In a robot's wrist, a belt pulley and a small ball bearing share an 8 mm shaft. One M3 screw in the shaft's end clamps the pulley, and through it the bearing's inner ring, against a collar. Something must carry the clamping force from pulley to bearing.

- Distance from the inner ring's face to the pulley's face: 2.5 mm.
- Bearing: inner ring 8 mm in bore and 10.6 mm outside. Its fixed outer ring begins at 11 mm.
- A fixed hole of 13.4 mm surrounds the space.
- Clamping force: up to 2 kN.
- Speed: up to 5,200 rpm, in both directions.
- Grease may be present; 5 to 45 °C.

400 a year are wanted.

This is a short ring in pure compression, and its outside must touch only the turning part of the bearing. At 10.4 mm it stays within the 10.6 mm inner ring and 1.5 mm clear of the hole round it.

The bore is 8.1 mm, an easy slide on the shaft; the end faces do the work, so no close fit is needed. The section is π/4 × (10.4² − 8.1²) = 33 mm², and 2 kN gives 60 MPa, low for stainless steel.

Length matters most: 2.5 mm places the pulley, and faces out of square would tilt the bearing's ring. The ring is therefore turned and bored, parted off, then turned round and faced to length. Stainless 303 cuts freely and needs no plating that would alter the length.

The model, in FreeCAD:

```python
"""Spacer."""

import FreeCAD as App
import Part
from FreeCAD import Vector

WRIST_SEAT_Y = 46
SMALL_BEARING = (8, 16, 5)  # 688, with a seal on each side, and with C3 play for its tight journal
SMALL_WIDTH = SMALL_BEARING[2]
CAP_THICK = 4
CAP_Y = WRIST_SEAT_Y - CAP_THICK
PULLEY_Y = 47
CAP_BEARING = -2.5  # the bearing's face away from the pulley, from the seat of the cap that holds the bearing
SPACER = PULLEY_Y - CAP_Y - CAP_BEARING - SMALL_WIDTH  # between that bearing and its pulley

piece = Part.makeCylinder(5.2, SPACER).cut(Part.makeCylinder(4.05, SPACER))

result = piece
Part.show(result)
```
